- Lies between the flat underside of a quadcopter and its battery, stops the pack slipping and keeps it off the screw heads. 300 a year.
- Datum: frame centre, y positive rearward, mm.
- Pack: 320 g, pulled up by two straps 20 wide that cross at y 6 and y 38; up to 25 N in flight.
- Strap slots in the plate begin at x ±15 (front) and x ±12.5 (rear).
- Countersunk screws, heads 6 across and 0.2 proud: one set at (±10, -4) and (±10, 16) must stay reachable; another lies at x ±15.25.
- With the pack off, the craft stands on feet 3.5 tall, and the pad must not touch the bench.

Grip and cushioning both point to rubber, and a flat shape can be cut straight from self-adhesive sheet, with no tool to make and no other fixing.

Width comes from the rear strap slots. They begin at 12.5, so 24 mm leaves 0.5 each side. It also just passes the outer screws, whose heads begin at 12.25. Length comes from the straps, which cover y -4 to 48. The pad runs from -12 to 50, so the pack is backed under both of them.

At 2 mm thick it holds the pack 1.8 clear of heads that stand 0.2 proud and still leaves 1.5 to the bench. Four notches, 7 mm wide and open to the sides, leave the inner screws reachable without peeling the pad off. Corners are rounded to 2 mm.

CAD program (build123d, mm):

```python
"""Battery pad. Its origin is the middle of the face toward the pack, at y 19 from the frame's centre; z points up to the plate."""

import math
from build123d import *

STACK_Y, STACK_PITCHES = 6, (30.5, 20)  # flight controller stack, M3
PAD_Y, PAD_SIZE, PAD_T, PAD_R = 19, (24, 62), 2, 2  # battery pad
PAD_NOTCH = 7  # at the screws of the smaller stack


def square(pitch, y=0):
    return [(i * pitch / 2, y + j * pitch / 2) for i in (-1, 1) for j in (-1, 1)]


STACK_SCREWS, SMALL_STACK = (square(pitch, STACK_Y) for pitch in STACK_PITCHES)

with BuildPart() as pad:
    with BuildSketch():
        RectangleRounded(*PAD_SIZE, PAD_R)
        with Locations(*[(x + math.copysign(PAD_NOTCH / 2, x), y - PAD_Y) for x, y in SMALL_STACK]):
            SlotCenterToCenter(PAD_NOTCH, PAD_NOTCH, mode=Mode.SUBTRACT)
    extrude(amount=PAD_T)

result = pad.part
```
